- Holds the left side of a small video camera in the nose of a quadcopter.
- Datum: foot of the left front standoff, on its axis. X to the nose, Y to the left, Z up, mm.
- The standoff is 35 mm long between two plates, 6 mm over its knurled ends and 5 mm at its waist.
- The camera's left face is at Y −10. Its M2 side screw is at X −12.5, Z 17.5, and the camera tilts about it.
- To let the camera in, the piece swings out round the standoff by hand. Otherwise it stays where it is put.
- The plates must clamp the standoff, not this piece.
- It should soften vibration and survive crashes.
- 1,000 a year.

Grip, swing and softness all point to a rubbery sleeve, so the piece is moulded in TPU. The sleeve is 9 mm outside and bored 5.9 mm for the 6 mm knurls. It holds by friction but still turns by hand, and a lead-in at the foot helps it on. At 34.8 mm tall it leaves 0.2 mm of play, so the plates seat on metal.

From the sleeve a tapering web slants inward and then runs straight back as a 2.5 mm flap. The flap's inner face is at Y −9.5. A 0.5 mm boss reaches the camera at Y −10, so the camera turns on a small pad and not on the whole flap.

The flap's end is rounded at 7.5 mm about the screw, and the web is cut down in a curve behind the sleeve. The mould's two halves open across the flap, and a sliding pin forms the sleeve's bore.

The model, in CadQuery:

```python
"""Left cheek. A sleeve, a slanted web and a round-ended flap with the boss for one side of the camera."""

import math
import cadquery as cq

LONG_POST = 35
M2_CLEAR = 2.2
CAMERA_W = 19  # micro camera, M2 side screws
LEAD_IN = 0.4
FRONT_POST = (115.5, 19.5)
POST_D = 6
SLEEVE_D = 9
SLEEVE_BORE = POST_D - 0.1  # stretches over the knurls under about 40 N
SLEEVE_END_PLAY = 0.2  # the plates clamp the standoffs, not the sleeves
CHEEK_H = LONG_POST - SLEEVE_END_PLAY
WEB_T = 2.5
CHEEK_BEND, CHEEK_BEND_R, CHEEK_ROOT_R, CHEEK_FOOT = -7, 4, 4.3, -15.5
CAMERA_AT, CHEEK_END_R = (-12.5, LONG_POST / 2), 7.5
SADDLE_TURN, SADDLE_FROM, SADDLE_R = 42, -3.5, 9.5
CAMERA_BOSS_D, CAMERA_BOSS_H = 6.5, 0.5
CHEEK_INNER = CAMERA_W / 2 + CAMERA_BOSS_H - FRONT_POST[1]


def tangent_point(point, centre, radius, side):
    """Where a line from point touches a circle; side is 1 for anticlockwise of the point as seen from the centre, -1 for clockwise."""
    dx, dy = point[0] - centre[0], point[1] - centre[1]
    angle = math.atan2(dy, dx) + side * math.acos(radius / math.hypot(dx, dy))
    return (centre[0] + radius * math.cos(angle), centre[1] + radius * math.sin(angle))


def sleeve_bore(length):
    """Grips a standoff's knurls; its lead-in is at the foot, which goes on first."""
    r = SLEEVE_BORE / 2
    return (
        cq.Workplane("XZ")
        .polyline([(0, 0), (r + LEAD_IN, 0), (r, LEAD_IN), (r, length), (0, length)])
        .close()
        .revolve(360, (0, 0, 0), (0, 1, 0))
    )


inner, outer, end = CHEEK_INNER, CHEEK_INNER + WEB_T, CAMERA_AT[0] - 2 * CHEEK_END_R
step, crown = CAMERA_AT[0] + 1, CAMERA_AT[1] + CHEEK_END_R
inner_bend, outer_bend = (CHEEK_BEND, inner), (CHEEK_BEND - WEB_T, outer)

# web and flap in plan, rooted inside the sleeve
web = (
    cq.Workplane("XY")
    .polyline([
        (end, inner),
        inner_bend,
        tangent_point(inner_bend, (0, 0), CHEEK_ROOT_R, 1),
        tangent_point(outer_bend, (0, 0), CHEEK_ROOT_R, -1),
        outer_bend,
        (end, outer),
    ])
    .close()
    .extrude(CHEEK_H)
    .edges("|Z")
    .edges(cq.selectors.BoxSelector(
        (outer_bend[0] - 1, inner - 1, -1), (CHEEK_BEND + 1, outer + 1, CHEEK_H + 1)
    ))
    .fillet(CHEEK_BEND_R)
)

# side view with the round end about the camera screw
side = (
    cq.Workplane("XZ")
    .moveTo(CHEEK_FOOT, 0)
    .lineTo(SLEEVE_D, 0)
    .lineTo(SLEEVE_D, CHEEK_H)
    .lineTo(step, CHEEK_H)
    .lineTo(step, crown + 0.1)
    .lineTo(*tangent_point((step, crown + 0.1), CAMERA_AT, CHEEK_END_R, 1))
    .tangentArcPoint(tangent_point((CHEEK_FOOT, 0), CAMERA_AT, CHEEK_END_R, -1), relative=False)
    .close()
    .extrude(FRONT_POST[1], both=True)
)

# saddle over the web, square to its slant
saddle = (
    cq.Workplane("XY")
    .box(CHEEK_H, 2 * FRONT_POST[1], CHEEK_H, centered=(True, True, False))
    .edges("|Y")
    .fillet(SADDLE_R)
    .translate((SADDLE_FROM - CHEEK_H / 2, 0, crown - 0.1))
    .rotate((0, 0, 0), (0, 0, 1), SADDLE_TURN)
)

sleeve = cq.Workplane("XY").circle(SLEEVE_D / 2).extrude(CHEEK_H)

boss = cq.Workplane(obj=cq.Solid.makeCone(
    CAMERA_BOSS_D / 2,
    CAMERA_BOSS_D / 2 - CAMERA_BOSS_H,
    CAMERA_BOSS_H,
    pnt=cq.Vector(CAMERA_AT[0], inner, CAMERA_AT[1]),
    dir=cq.Vector(0, -1, 0),
))
screw_hole = (
    cq.Workplane("XZ")
    .center(*CAMERA_AT)
    .circle(M2_CLEAR / 2)
    .extrude(FRONT_POST[1], both=True)
)

cheek = (
    web.intersect(side)
    .cut(saddle)
    .union(sleeve)
    .cut(sleeve_bore(CHEEK_H))
    .union(boss)
    .cut(screw_hole)
)

result = cheek
```
